A small air cylinder must show its type and pressure limits for as long as it is in use. The place for this is a flat strip on the middle section of its body.
- Strip: anodised aluminium, 24 mm long, flat for 7.9 mm of its width, rounded off at both sides
- At each end of the strip is a joint that comes apart in service
- Air fittings sit 4 mm beyond those joints; their hexagons, up to 10 mm across the corners, turn level with the strip
- Greasy hands, damp halls, -20 to 80 °C
- 20,000 a year

Self-adhesive PET film stands grease and damp, and takes print. It is cut on a steel-rule die, which gives the rounded corners at no extra cost.

The label is 20 x 7 mm. Across the strip that leaves about 0.45 mm a side, so no edge lies on the rounding, where it would lift. Lengthwise it ends 2 mm from each joint. A fitting's hexagon reaches 1 mm over the joint, so it turns without catching the film. The corners are rounded at 0.8 mm, because sharp ones peel first. The film is 0.1 mm thick.

CAD program (CadQuery, mm):

```python
"""Label."""

import cadquery as cq

LABEL_L, LABEL_W, LABEL_T, LABEL_R = 20, 7, 0.1, 0.8

result = (
    cq.Workplane("XY")
    .rect(LABEL_W, LABEL_L)
    .extrude(LABEL_T)
    .edges("|Z")
    .fillet(LABEL_R)
)
```
